Low in a demolition grapple, among the rubble, a floating pin joins a link to two levers. Something must keep it from wandering out at either end.

- Pin: 60 mm across, 205 mm long, with a 13.5 mm hole right through it.
- Levers: outer faces 204 mm apart, centred on the pin. They turn on the pin in pressed bushes, 70 mm outside, whose ends are flush with these faces.
- The levers must stay free to turn, and the bushes must not creep out.
- The load along the pin is small, but stones strike the ends.
- It must come apart with a key and a socket.
- Two for each grapple, 300 a year.

Since the pin is 1 mm longer than the levers are wide, a cap clamped to each end of the pin leaves 0.5 mm to each lever. One M12 screw through the pin draws both caps tight without pinching the joint.

The cap is 80 mm across, so it covers the 70 mm bush and holds that in as well. It is turned from C45 bar and painted.

The cap is 22 mm high. Above a 6 mm rim the outside narrows from 80 to 46 mm, which gives stones a slope instead of a square shoulder. The screw's head or its nut sits in a recess 32 mm wide and 14 mm deep, wide enough for a socket, over an 8 mm floor. The head lies wholly below the rim; at the nut's end the screw's tip stands out by 5 mm.

CAD program (build123d, mm):

```python
"""End cap."""

from build123d import *

CAP_D, CAP_TOP_D, CAP_H, CAP_RECESS_D, CAP_FLOOR, CAP_BOLT = 80, 46, 22, 32, 8, (12, 240)
CLEARANCE = {10: 11, 12: 13.5, 16: 17.5, 20: 22}  # ISO 273


def half_section(*points):
    """The (diameter, height) outline of a round piece, to be revolved about Z."""
    with BuildSketch(Plane.XZ) as sketch:
        with BuildLine():
            Polyline(*[(d / 2, z) for d, z in points], close=True)
        make_face()
    return sketch.sketch


hole = CLEARANCE[CAP_BOLT[0]]
with BuildPart() as cap:
    revolve(half_section((hole, 0), (CAP_D, 0), (CAP_D, 6), (CAP_TOP_D, CAP_H), (CAP_RECESS_D, CAP_H), (CAP_RECESS_D, CAP_FLOOR), (hole, CAP_FLOOR)), Axis.Z)

result = cap.part
```
